The bumper round a warehouse robot is parted at the middle of each end. This part bridges the opening and carries a light bar. Two for each robot, 240 a year.

Heights are from the floor, depths from the bumper's front face:
- At 50 mm height, the bumper's halves end 89 mm from the middle at the front face, and 81 mm at 25 mm depth. Above that their ends lean away from the middle by 2°, and behind 27 mm depth they are cut back to 89 mm. Their top is at 111 mm.
- A frame tube, 20 mm wide, runs across behind. Its centre is at 41 mm depth and its top at 108.5 mm. It takes 4 mm blind rivets 45 mm to either side of the middle.
- The lens has a face of 147.6 × 16.6 mm, centred at 67 mm height. Its wider rim, 161 × 23 mm and 2.6 mm behind the face, is bonded from inside. A lamp board of the rim's size is screwed on behind it.
- It must stay behind the front face and take knocks, at 5 to 40 °C.

The shape is a thin hollow shell with a window, a flange and slanted ends. At 240 a year it is laser-sintered in PA12, which needs no mould and stands knocks, and then painted.

The wall is 2.5 mm throughout. That fits the frame's top, 2.5 mm below the bumper's, and the lens, whose face comes flush when its rim is bonded behind the wall.

A flange lies on the tube. From it the front drops and steps forward into a nose, which stays 12 mm behind the bumper's face, so the bumper takes a flat knock first. Back and underside are open for lens, lamp board and cable. The ends are open too, and face the bumper's own end walls.

The ends follow the bumper's slant with a gap of 1.5 mm at 50 mm height. It widens to 3.5 mm at the nose's upper corners, and to 9.5 mm beside the flange, where the bumper is cut back. The rivet holes are 5 mm, so the plastic can grow.

The model, in CadQuery:

```python
"""Light bar housing. The origin is on the floor under the robot's middle, z up; the bumper's front face is at y = 700."""

import cadquery as cq

BUMPER_Y = 700
BUMPER_Z = 111
BUMPER_BEVEL = 25
BUMPER_WALL = 2.5
END_GAP_IN = 81
END_GAP_OUT = 89
BAR_Y = 674
BAR_NOSE_Y = 688
LAMP_Z = 66
BAR_LENS = (148, 17)
SIDES = (-1, 1)
BOW_Y = 659
BRIDGE_RIVET = 45
RIVET_HOLE = 5
LENS_R = 2.2


def both_sides(half):
    """An outline from its right half."""
    return [*half, *[(-x, y) for x, y in half[::-1]]]


def bridge(face, nose, heights, gap_in, gap_out, reach, rivet_at):
    """The recessed piece between the bumper's halves, facing +y. heights: its lower edge, and the four corners of its nose."""
    back = rivet_at - 9
    root, tip = [gap_out + (y - reach) * (gap_out - gap_in) / BUMPER_BEVEL - 1.5 for y in (reach - BUMPER_BEVEL, nose - BUMPER_WALL)]
    outline = [(back - 20, heights[0] - 20), (face, heights[0] - 20), (face, heights[1]), (nose, heights[2]), (nose, heights[3]),
               (face, heights[4]), (face, BUMPER_Z), (back - 20, BUMPER_Z)]
    inside = (
        cq.Workplane("YZ")
        .polyline(outline).close()
        .offset2D(-BUMPER_WALL, "intersection")
        .extrude(gap_out, both=True)
    )
    plan = (
        cq.Workplane("XY", origin=(0, 0, heights[0]))
        .polyline(both_sides([(root, back), (root, reach - BUMPER_BEVEL), (tip, nose - BUMPER_WALL), (tip, nose + 1)])).close()
        .pushPoints([(s * BRIDGE_RIVET, rivet_at) for s in SIDES])
        .circle(RIVET_HOLE / 2)
        .extrude(BUMPER_Z)
    )
    return (
        cq.Workplane("YZ")
        .polyline(outline).close()
        .extrude(gap_out, both=True)
        .cut(inside)
        .intersect(plan)
    )


lens = (
    cq.Workplane("XZ", origin=(0, BAR_NOSE_Y, LAMP_Z + 1))
    .rect(BAR_LENS[0] + 0.4, BAR_LENS[1] + 0.4)
    .extrude(2 * BUMPER_WALL)
    .edges("|Y").fillet(LENS_R)
)

housing = bridge(BAR_Y, BAR_NOSE_Y, (44, 47, 52, 82, 96), END_GAP_IN, END_GAP_OUT, BUMPER_Y, BOW_Y).cut(lens)

result = housing
```
